Cooling air enters our thermocycler through an opening in each side panel. Design the grille that fills it. At half the fans' free delivery each opening passes 35 m³/h. Fingers must not get through to the heat sink, which can reach 85 °C.

The opening is 98 x 55.5 mm with 4 mm corners, cut through a panel 12 mm thick. The grille goes in from inside. Measured from the opening's centre, M3 threads lie 53 mm to the left and right, on seats 8 mm in from the panel's outer face. The seats are 12 mm high, run at least 5.5 mm past the threads, and are sunk 4 mm below the panel's inner face. Nothing, screws included, may stand out of the panel on either face.

Wiring of a 24 V, 700 W supply runs inside, so the part must not feed a fire. Its outside is wiped with ethanol and dilute bleach. Two per module make 2,000 a year.

A face with 120 holes, needed 2,000 times a year, suits injection moulding. PC-ABS in a V0 grade puts itself out near the wiring. The grille is the same either way round, so one mould serves both sides of the module.

The holes are 4 mm square at 6 mm pitch, 15 x 8 of them. They keep fingers out and leave 120 x 16 = 1,920 mm² open. At 35 m³/h the air passes at about 5 m/s. With straight walls through the 3 mm face, 120 cores without taper would grip the part in the mould. So the holes taper by 1 degree, from 4 mm square at the outer face to 4.1 mm behind.

The body is 97.6 x 55.1 mm, which leaves 0.2 mm all round, and its sides taper by 1 degree to leave the mould. The face is 3 mm thick, with bars 2 mm wide in front and 1.9 mm behind, and a 2 mm wall runs round behind it. It ends 3 mm inside the panel's outer face.

Two ears, 2 mm thick and 10 mm high, lie on the seats. A low button head of 1.65 mm on top makes 3.65 mm, inside the 4 mm recess.

The part in build123d (millimetres):

```python
"""Grille. The origin is the opening's centre, at the height of the seats; +z points to the panel's outer face, which lies at z = 8."""

from math import radians, tan
from build123d import *

RIGHT, LEFT = -1, 1
SIDES = (RIGHT, LEFT)
WALL = 2
DRAFT = 1
CLEAR = {3: 3.4, 4: 4.5}
GRILLE = (98, 55.5)
GRILLE_EAR = 53
GRILLE_PITCH, GRILLE_HOLE, GRILLE_COUNT, GRILLE_FACE = 6, 4, (15, 8), 3
UP = (0, 0, 1)
DOWN = (0, 0, -1)
CUT, BASE = Mode.SUBTRACT, (Align.CENTER, Align.CENTER, Align.MIN)


def both(half, middle=0):
    return middle - half, middle + half


def rect(u, v, r=0, mode=Mode.ADD):
    """A rectangle between limits, in the current sketch."""
    with Locations((sum(u) / 2, sum(v) / 2)):
        size = abs(u[1] - u[0]), abs(v[1] - v[0])
        RectangleRounded(*size, r, mode=mode) if r else Rectangle(*size, mode=mode)


def slab(x, y, z, r=0, mode=Mode.ADD, draft=0):
    """A box between limits, with rounded upright corners; it narrows from z[0] to z[1] by the draft."""
    with BuildSketch(Plane.XY.offset(z[0])) as plan:
        rect(x, y, r)
    extrude(plan.sketch, z[1] - z[0], taper=draft, mode=mode)


def rod(d, length, at=(0, 0, 0), way=UP, mode=Mode.ADD, draft=0):
    with Locations(Plane(at, z_dir=way)):
        Cone(d / 2, d / 2 - length * tan(radians(draft)), length, align=BASE, mode=mode) if draft else Cylinder(d / 2, length, align=BASE, mode=mode)


def grille_hollow():
    with BuildPart() as p:
        slab(*[both(size / 2 - 0.2 - WALL) for size in GRILLE], (-WALL, 5 - GRILLE_FACE), 1.8, draft=DRAFT)
        fillet(faces().sort_by(Axis.Z)[-1].edges(), 0.6)
    return p.part


with BuildPart() as p:
    slab(*[both(size / 2 - 0.2) for size in GRILLE], (-WALL, 5), 3.8, draft=DRAFT)
    slab(both(GRILLE_EAR + 4), both(5), (-WALL, 0), 3)
    add(grille_hollow(), mode=CUT)
    with BuildSketch(Plane.XY.offset(5)):
        with GridLocations(GRILLE_PITCH, GRILLE_PITCH, *GRILLE_COUNT):
            Rectangle(GRILLE_HOLE, GRILLE_HOLE)
    extrude(amount=-GRILLE_FACE, taper=-DRAFT, mode=CUT)  # the holes widen to the rear, where their cores draw out
    for k in SIDES:
        rod(CLEAR[3], WALL, (k * GRILLE_EAR, 0, 0), DOWN, CUT)

result = p.part
```
